A tall service door hangs on this frame post at the rear right corner of a cabinet. Take the post's front, outer, bottom corner as datum, y rearwards, z up, in mm.

The door weighs about 18 kg and is 664 wide. Its four hinges lie on the outer side, each held by two M4 screws at y 20, 22 above and below z 490, 938, 1278 and 1614. The hinge leaves are slotted for adjustment.

Side rails end at y 0, and rear rails end 80 inwards from the outer side, at y 30–80. Both sets are 50 high with tops at z 50, 712 and 1428; the rear has one more at 1733.5, level with the post's top. The post's rear face is at y 80.

A cable 6.3 thick enters from inside at y 40, z 580, and leaves at z 1508. It is a visible cleanroom part. Quantity: 20 a year.

The rails fix an outside of 80 × 80 mm and a length of 1733.5 mm. A sawn 304 box tube fills that, and it is polished after welding.

The door decides the wall. If only the top and bottom hinges carried its tipping moment, each would pull with 18 × 9.81 × 332 / 1124 = 52 N. That is little for two M4 screws, but they must hold in the tube itself, as nobody can reach a nut inside. A 4 mm wall gives more than five turns of thread. The eight holes are plain taps, because the slots in the hinges take up the frame's tolerance.

The cable runs inside the post. Its two holes are 25 mm, so that the cable can be bent through them, and they lie between the rear rails' welds.

The model, in CadQuery:

```python
"""Right rear post.

The origin is the cabinet's, on the floor under the middle of its front. The brief's datum lies at x 1210, y 1400, z 110.
"""

import cadquery as cq

SHEET = 1.5
HALF_W, DEPTH, BASE_Z, ROOF_Z = 1210, 1480, 110, 1845
TUBE_R = 5
TAP_WALL = 4
FRAME_TOP = ROOF_Z - SHEET
INNER_X = 1130
REAR_POST_YS = (1400, DEPTH)
CEILING_Z = 1538
LEAD_HOLE = 25
PANEL_GAP = 2
DOOR_HINGE_SCREW_D = 4
DOOR_HINGE_SCREWS = [(21, -22), (21, 22)]  # in slots, by which the door's gaps are set
SERVICE_HINGES = [(REAR_POST_YS[0] - PANEL_GAP / 2, z) for z in (600, 1048, 1388, 1724)]
DIN_Z = 690
FILTER_HOLES = [(sum(REAR_POST_YS) / 2, z) for z in (DIN_Z, CEILING_Z + 80)]


def box_tube(us, vs, span, radius, wall):
    """An upright square tube with rounded corners."""
    width, depth, length = us[1] - us[0], vs[1] - vs[0], span[1] - span[0]
    base = cq.Workplane("XY", origin=(sum(us) / 2, sum(vs) / 2, span[0]))
    outside = base.rect(width, depth).extrude(length).edges("|Z").fillet(radius)
    inside = base.rect(width - 2 * wall, depth - 2 * wall).extrude(length).edges("|Z").fillet(radius - wall)
    return outside.cut(inside)


post = box_tube((INNER_X, HALF_W), REAR_POST_YS, (BASE_Z, FRAME_TOP), TUBE_R, TAP_WALL)

hinge_holes = (
    cq.Workplane("YZ", origin=(HALF_W, 0, 0))
    .pushPoints([(y + dy, z + dz) for y, z in SERVICE_HINGES for dy, dz in DOOR_HINGE_SCREWS])
    .circle(DOOR_HINGE_SCREW_D / 2)
    .extrude(-TAP_WALL)
)

# the fan filters' cable
lead_holes = (
    cq.Workplane("YZ", origin=(INNER_X, 0, 0))
    .pushPoints(FILTER_HOLES)
    .circle(LEAD_HOLE / 2)
    .extrude(TAP_WALL)
)

result = post.cut(hinge_holes).cut(lead_holes)
```
